- Sits between a cabinet door and its quarter-turn lock, and carries a small hinged rain cover over the handle.
- Datum: the lock's axis and the door's outer face.
- Lock: barrel 19 mm with flats 16 mm apart, 26 mm collar in front. It needs 35 mm from collar seat to cam; door, gap and keeper take 31.
- Handle: sweeps a 30 mm radius.
- Cover: 70 wide, 60 above and below the axis, open at back and top. Its inside is 64 wide, with a 0.8 mm spring washer at each side.
- Cover pins: 4 x 20 mm, driven in from the sides, on a line 46 above the axis and 28 in front of the door. The cover's front wall passes 7 mm from that line.
- The cover must stop when shut and when raised by 90 degrees.
- Outdoors, 120 a year.

The lock's grip fixes the base: 35 - 31 = 4 mm. I make it 82 x 145 mm, so the shut cover rests on it at both sides and at the bottom. The hole is 19.4 mm with flats at 16.4.

One ledge does the other jobs. It is 64 - 2 x 0.8 = 62.4 mm wide and fills the cover's open top but for narrow gaps. Alone it does not keep rain out: its top lies 60 - 53 = 7 mm below the shut cover's rim, so water gathers there and runs through the 0.5 mm gap at the front wall into the cover. So the base has an eave over the cover, 78 mm wide and 3 thick, with its underside 65 above the axis and its edge 45 in front of the door. It reaches (78 - 70) / 2 = 4 mm past the cover at each side and 45 - (28 + 7 + 3) = 7 at the front. The cover's top edge swings up to 46 + sqrt(14^2 + 10^2) = 63.2 and clears it by 1.8. Above the shut cover the eave leaves only 65 - 60 = 5 mm, so the spring washers go in from below, with the cover raised, before the pins. The pins pass the cover's wall and washer, and press 16 mm deep into the ledge's 4 mm bore. Its top face lies 7 mm above the pin line, exactly where the cover's front wall arrives at 90 degrees, and so it is the stop. Round the pins it has a 6.5 mm radius, which the turning wall clears by 0.5 mm. Its lowest point, under the pins, is 39.5 mm above the axis, 9.5 clear of the handle.

Base, ledge and eave print as one piece in PA12, then get paint. A mould would not pay at 120 a year.

CAD program (OpenSCAD, mm):

```openscad
// Lock plate. Its ledge fills most of the cover's open top, carries the cover's pins and stops the cover at 90 degrees.
// Its eave keeps rain off the cover's open top.
// The origin is on the lock's axis, in the base's front face: the door's outer face is at z = -4. y points up.

$fn = 96;

LOCK_D = 19;
LOCK_FLATS = 16;
PLATE_W = 82;
PLATE_H = 145;
PLATE_T = 4;
COVER_W = 70;
COVER_H = 120;
COVER_D = 34;
COVER_T = 3;
KNUCKLE = 7;
PIN_D = 4;
PIVOT = [COVER_H / 2 - 2 * KNUCKLE, COVER_D - COVER_T - KNUCKLE];
WAVE_T = 0.8;
EAVE_W = 78;
EAVE_T = 3;
EAVE_Y = 65;  // underside; the cover's top edge swings up to 63.2
EAVE_EDGE = 45;  // from the door's outer face
eps = 0.01;

module rectangle(u0, v0, u1, v1) {
    translate([min(u0, u1), min(v0, v1)])
        square([abs(u1 - u0), abs(v1 - v0)]);
}

module rounded_rectangle(w, h, r) {
    offset(r = r)
        square([w - 2 * r, h - 2 * r], center = true);
}

module lock_hole(play) {
    intersection() {
        circle(d = LOCK_D + play);
        square([2 * LOCK_D, LOCK_FLATS + play], center = true);
    }
}

module ledge_profile() {
    difference() {
        union() {
            // sunk into the plate by eps
            rectangle(PIVOT[0] - 4, -eps, PIVOT[0] + KNUCKLE, PIVOT[1] - 3);
            translate(PIVOT)
                circle(r = KNUCKLE - 0.5);
        }
        translate(PIVOT)
            circle(d = PIN_D);
    }
}

module plate() {
    translate([0, 0, -PLATE_T])
        linear_extrude(height = PLATE_T)
            difference() {
                rounded_rectangle(PLATE_W, PLATE_H, 6);
                lock_hole(0.4);
            }
    rotate([90, 0, 90])
        linear_extrude(height = 2 * (COVER_W / 2 - COVER_T - WAVE_T), center = true)
            ledge_profile();
    // eave, sunk into the plate by eps
    rotate([90, 0, 90])
        linear_extrude(height = EAVE_W, center = true)
            rectangle(EAVE_Y, -eps, EAVE_Y + EAVE_T, EAVE_EDGE - PLATE_T);
}

plate();
```
